- Ties a drone's two rear legs together and carries its spray pump and flowmeter, which hang below.
- Datum: the aircraft's centre, at the level of the rail's underside; x across, y forward, so that the rail lies at negative y; z up.
- Legs: 22 mm tubes from knees at (±215, −127, 77), running down and outward, 24° from vertical, on a heading 41.5° from the x axis toward −y. Each has two M4 cross holes, 18 and 42 mm below the knee, square to the plane in which the leg leans.
- Pump: M4 at x 25 and 75, y −126 and −154. Its head reaches out to y −162, from z −3 down.
- Flowmeter: M4 at x −61 and −89, y −140.
- The tank slides out above: its lowest part passes at z 16.
- Pump and meter weigh 0.35 kg; landings reach 2 g. The legs carry the landing load without counting on this rail.
- Mud, spray, rinsing; 500 a year.

The tank's way out decides the height: the rail has to pass under it, yet reach leg holes some 40 to 60 mm higher. So I make a flat strip with a tab at each end that folds up along the side of the leg. Laser-cut 5052, 2 mm thick, gives the tabs their slant for nothing, and powder coating stands the rinsing.

The strip is 42 mm wide, which takes the pump's 28 mm bolt spacing with 7 mm to either edge. Its top is at z 2, 14 mm below the tank. Three windows between and beside the units lighten it.

Pump and meter press down with only 7 N at 2 g, but a flat strip over 400 mm long would shake. One long edge is therefore folded down as a lip. It ends at z −11, so that the tank keeps its 14 mm, and stays on the outer side, clear of the pump's screws and 1 mm outside the pump's head.

CAD program (build123d, mm):

```python
"""Rear rail. Hangs below the tank's way out, and carries the pump."""

import math
from build123d import *

CLEAR = {3: 3.4, 4: 4.5}  # clearance holes by thread


def sin(angle):
    return math.sin(math.radians(angle))


def cos(angle):
    return math.cos(math.radians(angle))


def tan(angle):
    return math.tan(math.radians(angle))


def rod(start, way, diameter, length):
    """A round bar from start along way, to cut or add a hole or boss that runs in any direction."""
    return Solid.make_cylinder(diameter / 2, length, Plane(start, z_dir=way))


def outline(corners, plane=Plane.XY):
    """A sketch from corners (x, y), or (x, y, radius) where one is rounded."""
    points = [c[:2] for c in corners]
    clockwise = sum(x0 * y1 - x1 * y0 for (x0, y0), (x1, y1) in zip(points, points[1:] + points[:1])) < 0
    with BuildSketch(plane) as sketch:
        Polygon(*(points[::-1] if clockwise else points), align=None)
        for x, y, radius in [c for c in corners if len(c) == 3]:
            fillet(sketch.vertices().sort_by_distance((x, y, 0))[0], radius)
    return sketch.sketch


def rounded(corners, radius):
    return [(x, y, radius) for x, y in corners]


def oblong(x0, x1, y0, y1, radius):
    return rounded([(x0, y0), (x1, y0), (x1, y1), (x0, y1)], radius)


def mirror_x(corners):
    return [(-x, *rest) for x, *rest in reversed(corners)]


def prism(corners, z0, z1, draft=0.0, plane=Plane.XY):
    """An outline drawn at z0 and extruded to z1, narrowing by the draft angle."""
    face = outline(corners, plane.offset(z0)).face()
    with BuildPart() as body:
        extrude(face if face.normal_at().dot(plane.z_dir) * (z1 - z0) > 0 else -face, amount=abs(z1 - z0), taper=draft)
    return body.part


def mirrored(piece):
    with BuildPart() as other:
        add(piece)
        mirror(about=Plane.YZ, mode=Mode.REPLACE)
    return other.part


def bend(edge, width, angle, thickness):
    """A bend of inner radius one thickness. edge lies on the sheet's underside, its x pointing off the sheet; a positive angle folds up. Gives the bend and the plane on which the sheet goes on."""
    pivot = Axis(edge.from_local_coords((0, 0, 2 * thickness if angle > 0 else -thickness)), edge.y_dir * (-1 if angle > 0 else 1))
    section = Face(Wire.make_polygon([edge.from_local_coords((0, s * width / 2, z)) for s, z in ((-1, 0), (1, 0), (1, thickness), (-1, thickness))]))
    origin, ahead, above = [Vector(Vertex(edge.from_local_coords(p)).rotate(pivot, abs(angle))) for p in ((0, 0, 0), (1, 0, 0), (0, 0, 1))]
    return Solid.revolve(section, abs(angle), pivot), Plane(origin, ahead - origin, above - origin)


def flange(edge, width, angle, length, thickness, holes=(), corner=4):
    """A bend with a flat of that length beyond it; holes are (x, y, diameter) on the flat."""
    arc, flat = bend(edge, width, angle, thickness)
    leg = prism([(0, -width / 2), (length, -width / 2, corner), (length, width / 2, corner), (0, width / 2)], 0, thickness, plane=flat)
    with BuildPart() as folded:
        add([arc, leg])
        for x, y, diameter in holes:
            add(rod(flat.from_local_coords((x, y, 0)), flat.z_dir, diameter, thickness), mode=Mode.SUBTRACT)
    return folded.part


LEG_X = 215
LEG_Y = 127
KNEE_Z = 305
LEG_D = 22
LEG_SPLAY = 41.5
SHIN_LEAN = 24
SHIN_BOLTS = (18, 42)
CROSS_T = 2
TAB_HALF = 8.5
REAR_RAIL_Z = 228
PUMP_X, METER_X, PUMP_Y = -50, 75, 140
PUMP_SCREWS = [(PUMP_X + x, PUMP_Y + y) for x in (-25, 25) for y in (-14, 14)]
METER_SCREWS = [(METER_X + x, PUMP_Y) for x in (-14, 14)]


def leg_way(lean):
    return Vector(sin(lean) * cos(LEG_SPLAY), -sin(lean) * sin(LEG_SPLAY), -cos(lean))


SHIN = leg_way(SHIN_LEAN)
ACROSS_LEG = Vector(-sin(LEG_SPLAY), -cos(LEG_SPLAY), 0)  # square to the plane in which it bends: a hole this way lies on its neutral axis


def cross_rail(level, front, rear, upward):
    """A strip between two legs, with a tab on the side of each shin. x and y run from the aircraft's centre, and the strip lies at negative y: front is the y of its outer edge, rear that of its inner one. z = 0 is its underside, at that level."""
    fold = Vector(LEG_X, -LEG_Y, 0) + ACROSS_LEG * (LEG_D / 2 + 2 * CROSS_T)
    half = [(fold.X - (y - fold.Y) / tan(LEG_SPLAY), y) for y in (front, rear)]
    root = Vector(half[0]) + (Vector(half[1]) - Vector(half[0])).normalized() * TAB_HALF
    arc, flat = bend(Plane(root, -ACROSS_LEG, (0, 0, 1)), 2 * TAB_HALF, 90 if upward else -90, CROSS_T)
    holes = sorted(tuple(flat.to_local_coords(Vector(LEG_X, -LEG_Y, KNEE_Z - level) + SHIN * along))[:2] for along in SHIN_BOLTS)
    (x0, y0), (x1, y1) = holes
    leaf = prism([(0, -TAB_HALF), (x0, y0 - TAB_HALF), (x1 + TAB_HALF, y1 - TAB_HALF, 5), (x1 + TAB_HALF, y1 + TAB_HALF, 5), (x0, y0 + TAB_HALF), (0, TAB_HALF)], 0, CROSS_T, plane=flat)
    with BuildPart() as tab:
        add([arc, leaf])
        add([rod(flat.from_local_coords(hole), flat.z_dir, CLEAR[4], CROSS_T) for hole in holes], mode=Mode.SUBTRACT)
    return [prism(half + mirror_x(half), 0, CROSS_T), tab.part, mirrored(tab.part)]


parts, lip = cross_rail(REAR_RAIL_Z, -PUMP_Y - 21, -PUMP_Y + 21, True), flange(Plane((0, -PUMP_Y - 21, 0), (0, -1, 0), (0, 0, 1)), 2 * LEG_X, -90, 9, CROSS_T)
windows = [prism(oblong(x0, x1, -PUMP_Y - 13, -PUMP_Y + 13, 8), 0, CROSS_T) for x0, x1 in ((-182, -100), (-50, 14), (86, 182))]
with BuildPart() as rail:
    add([*parts, lip])
    add(windows, mode=Mode.SUBTRACT)
    with Locations(*[(-x, -y) for x, y in PUMP_SCREWS + METER_SCREWS]):
        Hole(CLEAR[4] / 2)

result = rail.part
```
